Inside each end of a robot's sealed box, something must tie the end wall to the floor and carry the lid's gasket. Heights are from the floor's top face, widths from the middle, depths from the wall's inner face, in mm.

- Lid underside at 132. Its gasket is 6 thick, squeezed to 4, and lies 5 to 13 deep.
- Side frames leave 135 free to either side.
- Wall holes, 4.1: ±116 at 11 and 118 high; ±78.5 and ±93.5 at 118 high. The last four also take two lid latches, 300 N upward each.
- Floor holes, 4.1: ±70, 13 deep.
- A switch, 28.7 wide and 22 high, snaps into the wall at (0, 110) and stands 22 deep with its terminals. At the other end of the box a breather's 17 mm nut sits at (0, 42). One design should serve both.
- Posts stand 22.7 deep near the corners.
- 400 a year.

One folded channel does all three jobs: its web backs the wall, its lower flange sits on the floor, and its upper flange is the gasket's ledge. I cut the blank and its rivet holes by laser from 2 mm 5052, fold it twice on the press brake, and only then mill out the window.

The web is 128 high, which puts the ledge 4 mm under the lid. The flanges are 22 deep, just short of the posts. The outside bend radius is 4 mm, so the gasket, which starts at 5, lies wholly on the flat. The length is 269, half a millimetre short of the side frames at each end.

A 130 x 105 window, from 17 to 122 high, clears both switch and breather nut, so the same piece fits either end. Its upper edge is 2 mm from the start of the upper bend and about 4 from the bend line, where a 12 mm vee needs 6. Cut before folding, it would let the strip above it sink into the die and leave the gasket's ledge wavy. The edge can't go lower, as the switch reaches up to 121. It also saves about 73 g. It stays 13.5 mm from the nearest latch rivet's centre, and the latches' pull goes down the solid web on either side.

The part in CadQuery (millimetres):

```python
"""End frame. X runs across, Y up and Z inward from the wall's inner face; the floor's top face is at Y = 43."""

import cadquery as cq


def both(*values):
    return sorted({s * v for v in values for s in (-1, 1)})


RIVET_HOLE = 4.1
BOX_W = 320
LID_Z = 178
PANEL = 3
BOX_Z = 40
WALL_Y = BOX_W / 2
FLOOR_Z = BOX_Z + PANEL
WALL_TOP = LID_Z - PANEL  # the lid seats on the walls and laps their edges
ROOM_Y = WALL_Y - PANEL
FRAME_T = 2
LEDGE = 22
GASKET_T = 6
GASKET_SQUEEZE = 2
FRAME_GAP = 0.5
LEDGE_Z = WALL_TOP - GASKET_T + GASKET_SQUEEZE
FRAME_H = LEDGE_Z - FLOOR_Z
FRAME_Z = (LEDGE_Z + FLOOR_Z) / 2
END_FRAME_W = 2 * (ROOM_Y - LEDGE - FRAME_GAP)
RIVET_TOP, RIVET_LOW = 161, 54
END_RIVETS = [(y, z) for y in both(116, 145) for z in (RIVET_TOP, RIVET_LOW)]
FLOOR_RIVET_Y = both(70)
FLOOR_RIVET_IN = 13
LATCH_Y = 86
KEEPER_PITCH = 15
KEEPER_RIVETS = [(y + dy, RIVET_TOP) for y in both(LATCH_Y) for dy in both(KEEPER_PITCH / 2)]
END_WINDOW, END_WINDOW_Z = (130, 105), 112.5
FOOTED = (True, True, False)


def channel(length, width, height, t):
    """A folded U whose inside radius is its thickness."""
    outside = cq.Workplane("XY").box(length, width, height, centered=FOOTED).edges("|X and <Z").fillet(2 * t)
    inside = (
        cq.Workplane("XY", origin=(0, 0, t))
        .box(length, width - 2 * t, height - t, centered=FOOTED)
        .edges("|X and <Z")
        .fillet(t)
    )
    return outside.cut(inside)


wall_rivets = (
    cq.Workplane("XY")
    .pushPoints([(y, z) for y, z in END_RIVETS + KEEPER_RIVETS if abs(y) < END_FRAME_W / 2])
    .circle(RIVET_HOLE / 2)
    .extrude(FRAME_T)
)
floor_rivets = (
    cq.Workplane("XZ", origin=(0, FLOOR_Z, 0))
    .pushPoints([(y, FLOOR_RIVET_IN) for y in FLOOR_RIVET_Y])
    .circle(RIVET_HOLE / 2)
    .extrude(-FRAME_T)
)
window = (
    cq.Workplane("XY", origin=(0, END_WINDOW_Z, 0))
    .rect(*END_WINDOW)
    .extrude(FRAME_T)
    .edges("|Z")
    .fillet(10)
)

result = (
    channel(END_FRAME_W, FRAME_H, LEDGE, FRAME_T)
    .translate((0, FRAME_Z, 0))
    .cut(wall_rivets)
    .cut(floor_rivets)
    .cut(window)
)
```
